Behind this panel sits the controller board of a wafer pre-aligner's edge sensor, 68 mm inside the tower. The panel closes the tower's rear and is taken off to reach the board.

Use the middle of the tower's rear plane, at the level of the top plate it stands on, as datum. The side walls are 1.2 mm sheet, 155 mm long and open at the rear; they end in this plane, with inner faces 64.8 mm to either side. Their feet are screwed to the top plate, the last screws 10 mm forward of the plane; between top plate and lid nothing else ties their rear edges together. Each has two holes for M3 screws from outside, 8 and 29 mm forward of the plane and 50 mm up.

The lid's top is 129 mm up. Its flange hangs 1.2 mm in front of the plane, with M3 nuts 55 mm to either side, 121 mm up. The top plate has no threads for this panel.

Expect hands and wiping, no other load. Annual quantity: 300.

With no thread in the top plate, the panel must hold on to the walls and the lid, and it can steady the walls' free edges in return.

I cut it from 1.2 mm DC01, so that it fills the space between the lid's flange and the rear plane. It is 129.2 mm wide, 0.2 mm clear of each wall, and starts 0.2 mm above the top plate.

On each side a lug is bent forward, from 6 to 106 mm up. It lies flat on the wall's inner face and backs it over 100 mm of its height. It reaches about 35 mm forward, which leaves 6.6 mm of sheet in front of the farther screw's middle. Each lug has two 4.2 mm holes for M3 clinch nuts, because nobody can hold a loose nut inside a closed tower.

Two 3.4 mm holes near the top take the screws into the lid's flange. Six screws free the whole panel. It is tumbled and nickel-plated.

The part in CadQuery (millimetres):

```python
"""Tower back. Origin at the foot of its outer face."""

import cadquery as cq

SIDES = (1, -1)

CLEAR = {2: 2.4, 2.5: 2.9, 3: 3.4, 4: 4.5, 5: 5.5, 6: 6.6}
CLINCH = {3: (4.2, 6.3, 1.5), 4: (5.4, 7.9, 2)}  # shank, body, height
BASE_L = 320
HALF_L = BASE_L / 2
TOP_Z = 165
SKIN = 1.2
RELIEF = 2
GAP = 0.2
TOWER_W = 132
TOWER_TOP = 294
TOWER_H = TOWER_TOP - TOP_Z
BACK_LUG_Z, BACK_LUG_Y = 215, (131, 152)
BACK_FLANGE_Z, BACK_FLANGE_REACH = (6, 106), 35
BACK_SCREWS = [(s * 55, 286) for s in SIDES]

TOWER_IN = TOWER_W / 2 - SKIN

lug_z = BACK_LUG_Z - TOP_Z
flange_h = BACK_FLANGE_Z[1] - BACK_FLANGE_Z[0]
flange_mid = sum(BACK_FLANGE_Z) / 2
flange_y = -(BACK_FLANGE_REACH + SKIN / 2)

# the wall, with the reliefs of its flanges
root = 2 * SKIN  # the reliefs reach half a thickness past the bend
wall = (
    cq.Workplane("XY")
    .box(2 * (TOWER_IN - GAP), SKIN, TOWER_H - GAP, centered=(True, False, False))
    .translate((0, -SKIN, GAP))
)
reliefs = (
    cq.Workplane("XZ")
    .pushPoints([(s * (TOWER_IN - SKIN / 2), flange_mid) for s in SIDES])
    .rect(2 * root, flange_h + 2 * RELIEF)
    .extrude(SKIN)
)

# the flanges and the wall between them; every bend has an inside radius of SKIN
inside = (
    cq.Workplane("XY")
    .box(2 * (TOWER_IN - SKIN), -flange_y - SKIN, flange_h, centered=(True, False, False))
    .translate((0, flange_y, BACK_FLANGE_Z[0]))
    .edges("|Z and >Y")
    .fillet(SKIN)
)
channel = (
    cq.Workplane("XY")
    .box(2 * TOWER_IN, -flange_y, flange_h, centered=(True, False, False))
    .translate((0, flange_y, BACK_FLANGE_Z[0]))
    .edges("|Z and >Y")
    .fillet(2 * SKIN)
    .cut(inside)
)

lug_holes = (
    cq.Workplane("YZ")
    .pushPoints([(y - HALF_L, lug_z) for y in BACK_LUG_Y])
    .circle(CLINCH[3][0] / 2)
    .extrude(TOWER_IN, both=True)
)
screw_holes = (
    cq.Workplane("XZ")
    .pushPoints([(x, z - TOP_Z) for x, z in BACK_SCREWS])
    .circle(CLEAR[3] / 2)
    .extrude(SKIN)
)

result = wall.cut(reliefs).union(channel).cut(lug_holes).cut(screw_holes)
```
